We need 1,500 of these a year. The part ties the power supply, mains inlet and cooling unit of a bench thermal cycler to its plastic base, and is the earthing point. Positions are (x, y, z) from the middle of the instrument's front at bench level.

The base is 242 mm wide inside. It offers bosses for 3.5 mm tapping screws at (±88, 141 and 233, 28.5) and (72, 372, 28.5). Keep clear of its two towers, 18 mm across, at (±45, 391), and of its air slots within x ±30 behind y 382.

The cooling unit stands on four M4 standoffs at (±74, 141 and 233) and weighs at most 68 N. Its fan, 116 mm in bore, draws air up through here at (0, 187).

The supply, 180 x 97 mm and 0.9 kg, has M4 threads underneath at (−88 and 32, 305 and 355). The inlet snaps into an upright 27.5 x 47.5 mm opening centred at (97, 397.5, 62), and takes the plug's push. Two earth leads end in M4 rings.

The part must conduct to earth and hold an upright inlet, so I cut it by laser from 2 mm galvanised steel and give it a single bend. At 1,500 a year that saves a tool.

The sheet is 238 mm wide. Its main part stops at y 380, which leaves the base's slots open and clears the towers by 2 mm. Only a strip 62 mm wide, on the right, runs on to the rear and turns up for the inlet. At least 7.7 mm of steel remains beside and above the opening to take the plug's push.

The standoffs screw into nuts pressed into the sheet, 14 mm from the base's screws, so their load reaches the bosses with little bending.

The fan's opening is 110 mm square with 35 mm corners. That is 110 cm², against 105 cm² for the fan's bore, so the sheet does not throttle it. A stud for both earth rings is pressed in beside the supply.

The part in CadQuery (millimetres):

```python
"""Chassis. x and y are as in the brief; z = 0 is the sheet's underside, 28.5 mm above the bench."""

from math import copysign, sqrt
import cadquery as cq

BLOCK_Y = 187
CHASSIS_T = 2
CHASSIS_Z = 28.5
CHASSIS_W = 238
CHASSIS_Y0 = 122
CHASSIS_Y1 = 380
LEGS = [(x, y) for x in (-74, 74) for y in (-46, 46)]
INTAKE = 110
CHASSIS_SCREWS = [(x + copysign(14, x), BLOCK_Y + y) for x, y in LEGS] + [(72, 372)]
SUPPLY_AT = (-28, 330)
SUPPLY_SCREWS = [(x, y) for x in (-60, 60) for y in (-25, 25)]
INLET_X, INLET_Y, INLET_Z, INLET_W, INLET_H = 97, 397.5, 62, 27.5, 47.5
EARTH_AT = (105, 305)


def bend(centre, first, second, length, t):
    """A quarter bend in sheet, inner radius t, between two directions from its centre."""
    normal = cq.Vector(first).cross(cq.Vector(second))
    m = t / sqrt(2)
    return (
        cq.Workplane(cq.Plane(centre, first, normal))
        .moveTo(t, 0)
        .lineTo(2 * t, 0)
        .threePointArc((2 * m, 2 * m), (0, 2 * t))
        .lineTo(0, t)
        .threePointArc((m, m), (t, 0))
        .close()
        .extrude(length / 2, both=True)
    )


t, tangent, flange = CHASSIS_T, INLET_Y - 2 * CHASSIS_T, 62
left = CHASSIS_W / 2 - flange

chassis = (
    cq.Workplane("XY")
    .polyline([(-CHASSIS_W / 2, CHASSIS_Y0), (CHASSIS_W / 2, CHASSIS_Y0), (CHASSIS_W / 2, tangent), (left, tangent), (left, CHASSIS_Y1), (-CHASSIS_W / 2, CHASSIS_Y1)])
    .close()
    .extrude(t)
    .edges("|Z")
    .filter(lambda e: e.Center().y < tangent - 1)
    .fillet(3)
)
intake = cq.Workplane("XY").center(0, BLOCK_Y).rect(INTAKE, INTAKE).extrude(t).edges("|Z").fillet(35)
chassis = chassis.cut(intake)

supply = [(SUPPLY_AT[0] + x, SUPPLY_AT[1] + y) for x, y in SUPPLY_SCREWS]
for places, d in ((CHASSIS_SCREWS, 4), ([(x, BLOCK_Y + y) for x, y in LEGS], 5.4), (supply, 4.5), ([EARTH_AT], 4)):
    chassis = chassis.cut(cq.Workplane("XY").pushPoints(places).circle(d / 2).extrude(t))

back = (
    cq.Workplane("XZ", origin=(0, INLET_Y, 0))
    .moveTo(left + flange / 2, 2 * t + 61 / 2)
    .rect(flange, 61)
    .extrude(t)
    .edges("|Y and >Z")
    .fillet(3)
)
# IEC 60320 C14 inlet with switch
inlet = (
    cq.Workplane("XZ", origin=(0, INLET_Y, 0))
    .moveTo(INLET_X, INLET_Z - CHASSIS_Z)
    .rect(INLET_W, INLET_H)
    .extrude(t)
    .edges("|Y")
    .fillet(1)
)

result = (
    chassis
    .union(bend((left + flange / 2, tangent, 2 * t), (0, 0, -1), (0, 1, 0), flange, t))
    .union(back.cut(inlet))
)
```
